- Stiffens right-angled joints in a frame of 30 mm square slotted profile. The hardest one holds a shelf arm on its post.
- Datum: the joint's outer corner. The post runs through the corner, and the arm butts against its side. Their side faces are flush.
- Slot centre lines lie 15 mm in from the outer edges. The slots take M6 nuts, whose thread runs from 0.5 to 6.3 mm below the profile's face.
- Worst load: 63 N down on the arm, 411 mm from the corner, while the robot drives.
- No other part holds this arm to its post.
- Dry, indoors; hands come near it.
- Yearly need: 400.

As the only link between arm and post, the gusset must hold by friction under its screws. I give the post three and the arm two, 45 mm apart. The load lies 328.5 mm beyond the middle of the arm's pair: 63 × 328.5 / 45 = 460 N, plus half the load, makes 491 N on the worse screw. An M6 clamped to 5 kN holds about 750 N at a friction of 0.15.

The legs are 120 mm long to fit that spacing, with 6.6 mm holes at 15, 60 and 105 mm. The free corner is cut off diagonally, leaving leg ends 30 mm wide like the profile.

It is laser-cut from 4 mm 5052 sheet, tumbled and anodised. At 4 mm, an M6 x 10 screw uses 5.5 mm of the nut's thread. Being flat and symmetrical, the same plate fits left and right joints.

The part in CadQuery (millimetres):

```python
"""Gusset."""

import cadquery as cq

CLEAR = {3: 3.4, 4: 4.5, 5: 5.5, 6: 6.6, 8: 9}
P = 30
PLATE_T, PLATE_R = 4, 2
GUSSET, GUSSET_STEP = 120, 45
GUSSET_LEG = [P / 2 + k * GUSSET_STEP for k in (1, 2)]

gusset = (
    cq.Workplane("XY")
    .polyline([(0, 0), (GUSSET, 0), (GUSSET, P), (P, GUSSET), (0, GUSSET)])
    .close()
    .extrude(PLATE_T)
    .edges("|Z")
    .fillet(PLATE_R)
    .faces(">Z")
    .workplane(origin=(0, 0, 0))
    .pushPoints([(P / 2, P / 2), *[(a, P / 2) for a in GUSSET_LEG], *[(P / 2, a) for a in GUSSET_LEG]])
    .hole(CLEAR[6])
)

result = gusset
```
